- The moving block inside a torch lifter: a screw drives it, two rods guide it, and it carries the torch on a ram.
- Datum: the screw's axis on this part's underside.
- Casing: 77 x 57 mm inside, 178 mm between its end caps. Stroke 100 mm, ending on the caps.
- Rods at (±26.5, 0), in bushes 14 mm outside, 15 long, with 0.03 mm of play.
- Bearing block under the top cap: 30 mm wide, reaching 33 mm down.
- Nut: barrel 18 x 20 mm, flange 30 x 4 on top. Ram below: spigot 18 x 5 mm. Four M3 x 45 screws on a 24 mm circle join nut, slider and ram, and should reach 10 mm into the ram.
- Switch cam on the back, M3 at x -14, z 10 and 22.
- Load: 400 N sideways, 269 mm below the datum.
- 300 a year; dusty.

Stroke and casing settle the height: 178 - 100 = 78 mm. I want all of it for guidance, but the bearing block is in the way at the top. So the slider is a U. Its two towers rise beside the block in a channel 32 mm wide, and the nut sits on a web between them.

With a bush at each end of each tower, their middles are 63 mm apart. A 400 N knock then puts 400 x 276.5 / 63 + 400 = 2,156 N on the lower pair, or 6 MPa on each 12 x 15 mm bush. The play lets the torch tip move about ±0.15 mm.

The web is 31 mm thick. That takes the nut's barrel and the ram's spigot in one 18 mm bore, and lets the M3 x 45 screws reach 10 mm into the ram.

It is milled from 6061-T6 bar, 74 x 24 mm, with 3.5 mm of wall beside each bush bore. The cam's threads, 7 mm deep, fit between nut and rod.

The part in CadQuery (millimetres):

```python
"""Slider."""

import cadquery as cq

CLEAR = {3: 3.4, 4: 4.5, 5: 5.5, 6: 6.6, 8: 9}
LEAD_IN = 0.5
SMALL_LEAD_IN = 0.3
Z_RANGE = (-70, 30)
LIFTER_H = 194
CAP_T = 8
BODY_L = LIFTER_H - 2 * CAP_T
ROD_D = 12
ROD_X = 26.5
RODS = [(-ROD_X, 0), (ROD_X, 0)]
NUT_D = 18
NUT_PCD = 24
SLIDER = (74, 24, BODY_L + Z_RANGE[0] - Z_RANGE[1])  # its two towers rise beside the bearing block
SLIDER_CHANNEL, SLIDER_WEB = 32, 31
ROD_BUSH = (ROD_D + 0.03, 14, 15)  # ISO 3547, one at each end of each tower
CAM_AT = (-14, 16)
CAM_SCREWS = [(0, -6), (0, 6)]
CAM_TAPPED = 7

channel = (
    cq.Workplane("XY", origin=(0, 0, SLIDER_WEB))
    .box(SLIDER_CHANNEL, *SLIDER[1:], centered=(True, True, False))
)

slider = (
    cq.Workplane("XY")
    .box(*SLIDER, centered=(True, True, False))
    .cut(channel)
    .faces("<Z").workplane(origin=(0, 0, 0))
    .cskHole(NUT_D, NUT_D + 2 * SMALL_LEAD_IN, 90)
    .faces("<Z").workplane(origin=(0, 0, 0))
    .pushPoints(RODS)
    .cskHole(ROD_BUSH[1], ROD_BUSH[1] + 2 * LEAD_IN, 90)
    .faces(">Z").workplane(origin=(0, 0, SLIDER[2]))
    .pushPoints(RODS)
    .cskHole(ROD_BUSH[1], ROD_BUSH[1] + 2 * LEAD_IN, 90)
    .faces("<Z").workplane(origin=(0, 0, 0))
    .polarArray(NUT_PCD / 2, 45, 360, 4)
    .hole(CLEAR[3])
    .faces(">Y").workplane(origin=(CAM_AT[0], SLIDER[1] / 2, CAM_AT[1]))
    .pushPoints(CAM_SCREWS)
    .hole(3, CAM_TAPPED)
)

result = slider
```
